Two litter tubs slide out through a doorway at the back of a sweeper, and this door closes it; 200 a year. Heights are above the ground, and widths from the centre line. A foam strip runs up both sides and over the top, with its outer edge 299 mm out and 557 mm high. It is squeezed by 3 mm.

The hinge is on the right. Its leaf takes three M5 fixings 285 mm out, at heights of 283.5, 403.5 and 523.5 mm. The latch, with a 22 mm body, is 326 mm out on the left at 400 mm. A sensor must see metal at 324 mm left and 338 mm high. Below, a step with its top at 235 mm reaches 310 mm back and may stop 2° too high. A deck lies above, at 565 mm. On the left, above 465 mm, a magnet and a sensor for the folded step stand in the door's way from 304.5 mm outward. On a 12° ramp each full tub can lean on the door with 46 N. A fan keeps the inside below outside pressure.

Air pressure pushes this door shut, while the tubs and the soft foam push it open. Over the 611 mm between hinge and latch, the tubs' two loads of 46 N bend a flat 5 mm aluminium plate by about 1.3 mm. The foam is squeezed by 3 mm, which leaves some margin for its own push. A thinner sheet would need folded edges; this plate needs only the laser, drilled stud holes and no coating.

It is 600 mm wide and ends at 560 mm, just past the foam and under the deck. The lower edge is at 247 mm. A step that stops 2° high rises 11 mm at its end, to 246, and the door still swings over it with about 1 mm to spare.

On the left a tongue reaches out to 345 mm. It carries the latch in a 22.5 mm hole and covers the sensor, so the sensor reads the latched edge. The tongue ends at 424 mm; above it the door's edge stays 300 mm out and swings past the step's magnet with 4.5 mm to spare. The hinge is held by three studs pressed into 5 mm holes, and no screw heads stand inside.

The model, in FreeCAD:

```python
"""Bin door, drawn lying flat: x is the width from the centre line, with left negative, y is the height above the ground, and the inside face is on z = 0."""

import math

import FreeCAD as App
import Part
from FreeCAD import Vector

LEFT, RIGHT = -1, 1
SIDES = (LEFT, RIGHT)
DOOR_X, DOOR_HALF, DOOR_Z, LATCH_AT, DOOR_SWITCH = (845, 850), 300, (247, 560), (-326, 400), (-324, 338)


def rounded(points, radius):
    """A polygon with round corners: one radius, or one for each corner."""
    corners = [Vector(x, y, 0) for x, y in points]
    radii = radius if isinstance(radius, tuple) else [radius] * len(points)
    arcs = []
    for i, (corner, r) in enumerate(zip(corners, radii)):
        back = (corners[i - 1] - corner).normalize()
        ahead = (corners[(i + 1) % len(corners)] - corner).normalize()
        half = back.getAngle(ahead) / 2
        inward = (back + ahead).normalize()
        reach = r / math.tan(half)
        middle = corner + inward * (r / math.sin(half) - r)
        arcs.append((corner + back * reach, middle, corner + ahead * reach))
    edges = []
    for i, (start, middle, end) in enumerate(arcs):
        edges.append(Part.Arc(start, middle, end).toShape())
        edges.append(Part.LineSegment(end, arcs[(i + 1) % len(arcs)][0]).toShape())
    return Part.Face(Part.Wire(edges))


def flat_plate(outline, thick, *drilled):
    """A plate on z = 0; drilled is pairs of a diameter and its places."""
    plate = outline.extrude(Vector(0, 0, thick))
    for d, points in drilled:
        for x, y in points:
            plate = plate.cut(Part.makeCylinder(d / 2, thick + 2, Vector(x, y, -1)))
    return plate


KNUCKLE_D = 9
DOOR_AXIS = (DOOR_X[1] + KNUCKLE_D / 2, DOOR_HALF + 4, sum(DOOR_Z) / 2)
LEAF_HOLES = {side: [(DOOR_AXIS[1] + side * 19, DOOR_AXIS[2] + z) for z in (-120, 0, 120)] for side in SIDES}  # the left leaf is on the door

(low, high), tongue, under, over = DOOR_Z, LATCH_AT[0] - 19, DOOR_SWITCH[1] - 16, LATCH_AT[1] + 24
outline = rounded([(-DOOR_HALF, low), (DOOR_HALF, low), (DOOR_HALF, high), (-DOOR_HALF, high), (-DOOR_HALF, over), (tongue, over), (tongue, under), (-DOOR_HALF, under)], (3, 3, 3, 3, 8, 8, 8, 8))

result = flat_plate(outline, DOOR_X[1] - DOOR_X[0], (22.5, [LATCH_AT]), (5, LEAF_HOLES[LEFT]))
Part.show(result)
```
